A toy's crankshaft needs the fixed half of a slip clutch. It must turn with the shaft, which is a steel hexagon 3 mm across flats.

Positions are along the shaft from its middle, outward:

- 0: a matching sleeve from the other side ends here; the two should meet.
- up to 4.1: a coil spring, 6.2 mm inside, surrounds the part.
- 4.1 to 5.3: the free gear's web, bored 6.1 mm, turns on the part.
- 5.3: the gear's twelve 45° face teeth start here, 0.8 mm high, radii 5 to 7 mm, in a pocket 16 mm across.
- 7.55 to 10.2: gearbox wall, bored 6.1 mm, which carries the shaft through this part.
- 10.5: the crank is pressed up to here and needs a stop.

The spring pushes the gear onto the dog with 8.2 N. The clutch slips at up to 0.1 N m. Greased; 200,000 a year.

Everything on this stretch of shaft needs a round surface or a stop, so I make one sleeve, 10.5 mm long, do all of it. Its inner end meets the other sleeve at the middle and its outer end stops the crank. The first sleeve is pressed on against a stop in the tool, which sets its inner end at the shaft's middle; the other sleeve and the cranks then need no gauge.

The sleeve is 6 mm across where the gear turns and where it runs in the gearbox wall. Under the spring it tapers slightly, so the coils stay clear. A flange 1.2 mm thick and 14.6 mm across carries the twelve face teeth. It fits inside the gear's 16 mm pocket. The teeth sit half a pitch round from the gear's and touch on their 45° flanks, which turns overload into lift.

I mould it in acetal, which slides well in a greased ABS or acetal bore. The hexagonal bore is 1.5% under the shaft's size for a light press fit, with lead-ins at both ends. The flats carry the torque.

The model, in FreeCAD:

```python
"""Clutch dog. Fixed on the shaft; the spring presses the output gear into its teeth.
z = 0 is the flange's outer face, 7.4 mm from the shaft's middle; z points toward the middle."""

import math
import FreeCAD as App
import Part
from FreeCAD import Vector

GRIP = 0.015  # interference of an acetal hub, as a share of the shaft's size
CRANK_X = 10.5
OUTPUT_WEB = 1.2
SHAFT_AF = 3
DOG_X, DOG_T, DOG_HUB_D, DOG_RING, DOG_TEETH, DOG_TOOTH, DOG_LIFT = 7.4, 1.2, 6, (5, 7), 12, 0.8, 0.7
DOG_FLANGE_R = DOG_RING[1] + 0.3


def tan(degrees):
    return math.tan(math.radians(degrees))


def polygon(points):
    return Part.makePolygon(points + points[:1])


def hex_bore(start, end, lead=0.3):
    """A hub's light press fit on the crankshaft."""
    radius = SHAFT_AF * (1 - GRIP) / math.sqrt(3)
    mouth = radius + lead / math.cos(math.radians(30))
    sections = []
    for r, z in ((mouth, start), (radius, start + lead), (radius, end - lead), (mouth, end)):
        angles = [math.radians(60 * k) for k in range(6)]
        sections.append(polygon([Vector(r * math.cos(a), r * math.sin(a), z) for a in angles]))
    return Part.makeLoft(sections, True, True)


def dog_tooth(root):
    """A face tooth of the clutch; two rows of them seat on their flanks."""
    level = root + DOG_TOOTH - DOG_LIFT / 2
    low, high = root - 0.1, root + DOG_TOOTH
    sections = []
    for radius in DOG_RING:
        w_low, w_high = [radius * tan(90 / DOG_TEETH) + level - z - 0.01 for z in (low, high)]
        sections.append(polygon([
            Vector(radius, w_low, low),
            Vector(radius, w_high, high),
            Vector(radius, -w_high, high),
            Vector(radius, -w_low, low),
        ]))
    return Part.makeLoft(sections, True, True)


def shaft_sleeve(flange_r):
    """A flange on a hub. The hub's outer end runs in the gearbox's wall and stops the crank; its inner end meets the other sleeve in the middle."""
    journal = DOG_X - CRANK_X
    shoulder = DOG_T + OUTPUT_WEB + 2
    hub_r = DOG_HUB_D / 2
    inner_r = (DOG_HUB_D - 0.1) / 2
    profile = [
        (0, journal),
        (hub_r - 0.4, journal),
        (hub_r, journal + 0.4),
        (hub_r, 0),
        (flange_r, 0),
        (flange_r, DOG_T),
        (hub_r, DOG_T),
        (hub_r, shoulder),
        (inner_r + (DOG_X - shoulder) * tan(0.6), shoulder),
        (inner_r + 0.3 * tan(0.6), DOG_X - 0.3),
        (inner_r - 0.3, DOG_X),
        (0, DOG_X),
    ]
    face = Part.Face(polygon([Vector(r, 0, z) for r, z in profile]))
    sleeve = face.revolve(Vector(0, 0, 0), Vector(0, 0, 1), 360)
    return sleeve.cut(hex_bore(journal, DOG_X))


tooth = dog_tooth(DOG_T)
teeth = [tooth.rotated(Vector(0, 0, 0), Vector(0, 0, 1), (180 + 360 * k) / DOG_TEETH) for k in range(DOG_TEETH)]
dog = shaft_sleeve(DOG_FLANGE_R).multiFuse(teeth).removeSplitter()

result = dog
Part.show(result)
```
